When a child forces a toy's leg, this piece must let the leg slip round its shaft at about 0.3 N m, or 0.6 if the grease is gone, and click into place again every 60°. From the shaft's shoulder, six radial ridges stand 0.9 mm high, 2.2 wide at the base with 50° flanks, out to a radius of 4 round a 5 mm stem; a spring seat in the leg faces them 8.8 mm away, and the spring, 10.2 mm across, gives 40 N at a length of 6.9, and 10 N more for each further millimetre. The leg surrounds all this with a ring of 11.4 bore and 14.2 outside, which has three open slots 3.1 wide at 120°, midway between ridges; 400,000 are needed a year.

The disc has to slide along the stem and still drive the leg, so it is round with three lugs that run in the ring's slots. Acetal suits the sliding flanks, and a moulding gives the grooves free.

Seat and spring fix the thickness: 8.8 − 6.9 = 1.9 mm. Six grooves 0.93 deep match the ridges, with 0.03 to spare, and leave 0.97 mm of material under them.

To click, the disc climbs 0.9 mm and the spring rises to about 49 N. The slip torque is 49 · tan(50° + 11°) · 3.2 mm = 0.28 N m, plus some friction at the lugs.

The lugs are 3 mm wide and end at a radius of 6.9, inside the ring's outer face. Dry, 0.6 N m at 6.3 mm is 32 N on each, over 1.2 · 1.9 mm: 14 MPa. The body, 11.2 across, has 0.2 mm of play in the ring, and the bore the same on the stem.

The part in CadQuery (millimetres):

```python
"""Detent disc. Its grooves lie on the shaft's ridges, and its lugs drive the leg."""

import math

import cadquery as cq

RUN = 0.2  # play of moulded bearings
LEAD = 0.3  # the grooves start this far inside the stem's radius, so that they open into the bore
DETENT_D = 11.2
DETENT_T = 1.9
DETENT_RIDGE = (2.2, 0.9, 50)
DETENT_RING_D = 14.2
DETENT_LUG_W = 3
DETENT_LUGS = (30, 150, 270)
STEM_D = 5
JOURNAL_D = 8


def ridges(size, start, end, more=0):
    """Six ridges with sloping flanks, standing on Z = 0 between two radii."""
    base, height, flank = size
    foot = base / 2 + more
    top = foot - (height + more) / math.tan(math.radians(flank))
    ridge = (
        cq.Workplane("YZ", origin=(start, 0, 0))
        .polyline([(-foot, 0), (foot, 0), (top, height + more), (-top, height + more)])
        .close()
        .extrude(end - start)
    )
    star = ridge
    for turn in range(60, 360, 60):
        star = star.union(ridge.rotate((0, 0, 0), (0, 0, 1), turn))
    return star


disc = cq.Workplane("XY").circle(DETENT_D / 2).extrude(DETENT_T)
lug = cq.Workplane("XY").box(
    DETENT_RING_D / 2 - RUN, DETENT_LUG_W, DETENT_T, centered=(False, True, False)
)
for turn in DETENT_LUGS:
    disc = disc.union(lug.rotate((0, 0, 0), (0, 0, 1), turn))
disc = disc.faces(">Z").workplane(origin=(0, 0, 0)).hole(STEM_D + RUN)
disc = disc.cut(ridges(DETENT_RIDGE, STEM_D / 2 - LEAD, JOURNAL_D / 2 + RUN, 0.03))

result = disc
```
